We need the member that joins a buoy's mooring shank to the ring above it. Four stand at 90 degrees round the axis, 80 a year in all.

Heights are from the tip of the mooring eye. The shank is 44 mm in diameter and ends at 203 mm. Keep below 90 mm free for the shackle. The ring's underside is at 534 mm, and its band runs from radius 83.5 to 111 mm. A housing 165 mm in diameter hangs inside the ring and reaches down to 401 mm, so stay clear of it.

The mooring snatches with 2.4 kN along the axis. Assume that two opposite members take it all, 1.2 kN each. The buoy also lies on deck on two of them, with about 50 N on each, and ropes drag past. The part lives in sea water.

The pull has to move from a shank at radius 22 mm to a ring at about 96 mm, round a housing. A flat plate in a plane through the axis does that in one piece: laser-cut 10 mm 316, welded at both ends.

The upper part is a straight bar from radius 84.5 to 107.5 mm. It clears the housing by 2 mm and lands within the ring's band. At 1.2 kN its 230 mm² carry 5.2 MPa.

The offset load bends the root with 1.2 kN × 74 mm = 89 N m. I therefore spread the plate into a fin that meets the shank from 95 to 203 mm. Over 108 mm of height the bending stress is only about 4.6 MPa.

The fin's lower edge slopes outward, so a rope slides along it. It starts with a 3.5 mm land instead of a knife edge. A 25 mm radius rounds the outer knee, which rests on deck, and another eases the inner corner.

These radii lie only in the plate's outline. The edges along both faces come square and sharp from the laser, and left so they can chafe a rope or cut a hand. I therefore round all edges outside the welds to a radius of 1 mm. Those that meet the shank and the ring stay square for welding.

CAD program (FreeCAD, mm):

```python
"""Leg. Lies flat: x runs out from the main axis, y along it."""

import FreeCAD as App
import Part
from FreeCAD import Vector

SHANK_D, SHANK_L = 44, 203
LEG_T = 10
LEG_IN = 84.5
LEG_OUT = 107.5
LEG_BEND = 25
LEG_EDGE = 1
FIN_TIP_Z, FIN_LAND, FIN_KNEE_Z = 95, 3.5, 195
RING_Z = 534


def corners(solid, *points):
    """The solid's upright edges that stand at the points."""
    mids = [Vector(*p, LEG_T / 2) for p in points]
    return [e for e in solid.Edges if any(e.CenterOfMass.distanceToPoint(m) < 0.01 for m in mids)]


root, knee, crook = SHANK_D / 2, (LEG_OUT, FIN_KNEE_Z), (LEG_IN, SHANK_L)
land = (root + FIN_LAND, FIN_TIP_Z)
points = [(root, FIN_TIP_Z), land, knee, (LEG_OUT, RING_Z), (LEG_IN, RING_Z), crook, (root, SHANK_L)]
outline = Part.makePolygon([Vector(*p, 0) for p in points + points[:1]])
leg = Part.Face(outline).extrude(Vector(0, 0, LEG_T))
leg = leg.makeFillet(LEG_BEND, corners(leg, knee, crook))

# Both faces' edges, but for those welded to the shank (lowest x) and to the ring (highest y)
bare = [
    e for e in leg.Edges
    if abs(e.CenterOfMass.z - LEG_T / 2) > LEG_T / 2 - 0.01
    and e.CenterOfMass.x > root + 0.01
    and e.CenterOfMass.y < RING_Z - 0.01
]
land_end = corners(leg, land)
leg = leg.makeFillet(LEG_EDGE, bare + land_end)

result = leg
Part.show(result)
```
